Each arm of a C-clamp ends in a pad that rocks to lie flat on the work and spreads 2,000 N over it, so 200,000 a year are needed. The datum is the rivet that joins pad and arm, with a 5 mm shank and 4 mm tenon: the arm's tip is 6 mm thick and reaches up to 7.8 mm from the rivet toward the work. The pads have to enter a slot 26 mm wide, and they see weld spatter, damp and no care.

A folded sheet pad is cheap at this volume. The steel is DC01, 2 mm thick, because the tight folds need a ductile grade; carbonitriding hardens the surface afterwards, and nickel plating then guards it against the damp.

The foot is 21.5 mm long with round ends, and its face lies 10.3 mm from the rivet. Its back is then 8.3 mm away and clears the tip by 0.5 mm. Two ears, 12 mm wide and 6.4 mm apart, straddle the arm. They are folded back over the foot and then stood up, which makes the pad 22.9 mm wide.

These folds stay open by 2 mm. Left to carry the load, each would bend under 1,000 N × 6 mm on a 12 × 2 mm strip, about 750 MPa, and give way. So two legs, 2 × 2 mm, are lanced from each ear and stand on the foot. The four carry 2,000 / 16 = 125 MPa.

One ear's hole fits the shank, the other the tenon.

CAD program (CadQuery, mm):

```python
"""Pad. Face on z = 0; each ear is folded back over the foot and then stood up."""

import cadquery as cq

SHEET = 2
JAW_T = 6
GAP = JAW_T + 0.4
WIDTH = GAP + 2 * SHEET
RIVET = (5, 4, 6.8, 1.8, SHEET)
SEAT_PLAY = 0.1
PAD_L, PAD_H = 21.5, 10.3
EAR_W, EAR_TOP = 12, 15
FOLD_R = 1  # the hem can't be shut flat
HEM_Y = 8.45
LEG_W, LEG_H = 2, SHEET + 3 * FOLD_R  # each ear stands on the foot with two legs, which take the load past the hem


def seats(size, *centres):
    """The rivet's holes: the ear toward -Y takes its shank, the one toward +Y its tenon."""
    shank, tenon = size[:2]
    upper = cq.Workplane("XZ").pushPoints(centres).circle((shank + SEAT_PLAY) / 2).extrude(WIDTH)
    lower = cq.Workplane("XZ").pushPoints(centres).circle((tenon + SEAT_PLAY) / 2).extrude(-WIDTH)
    return upper.union(lower)


def pad_foot():
    """The round foot, with the roots of both ears."""
    slot_y = HEM_Y - FOLD_R
    return (
        cq.Workplane("XY")
        .slot2D(PAD_L, 2 * slot_y)
        .extrude(SHEET)
        .union(cq.Workplane("XY").box(EAR_W, 2 * HEM_Y, SHEET, centered=(True, True, False)))
        .edges("|Z")
        .edges(cq.selectors.BoxSelector((-PAD_L, -slot_y, -SHEET), (PAD_L, slot_y, 2 * SHEET)))
        .fillet(FOLD_R)
    )


outer_r = FOLD_R + SHEET
ear = (
    cq.Workplane("YZ")
    .moveTo(HEM_Y, 0)
    .threePointArc((HEM_Y + outer_r, outer_r), (HEM_Y, 2 * outer_r))
    .lineTo(WIDTH / 2 + FOLD_R, 2 * outer_r)
    .tangentArcPoint((-FOLD_R, FOLD_R))
    .line(0, EAR_TOP)
    .line(-SHEET, 0)
    .line(0, -EAR_TOP)
    .tangentArcPoint((outer_r, -outer_r))
    .lineTo(HEM_Y, SHEET + 2 * FOLD_R)
    .tangentArcPoint((0, -2 * FOLD_R))
    .close()
    .extrude(EAR_W / 2, both=True)
)

# The legs are lanced from the fold's edges and stay in the ear's plane.
legs = cq.Workplane("XY", origin=(0, GAP / 2, SHEET)).rarray(EAR_W - LEG_W, 1, 2, 1)
ear = (
    ear.cut(legs.box(LEG_W, HEM_Y - GAP / 2, LEG_H, centered=(True, False, False), combine=False))
    .union(legs.box(LEG_W, SHEET, LEG_H, centered=(True, False, False), combine=False))
    .intersect(cq.Workplane("XZ").slot2D(2 * EAR_TOP, EAR_W, 90).extrude(PAD_L, both=True))
)

pad = pad_foot().union(ear).union(ear.mirror("XZ")).cut(seats(RIVET, (0, PAD_H)))

result = pad
```
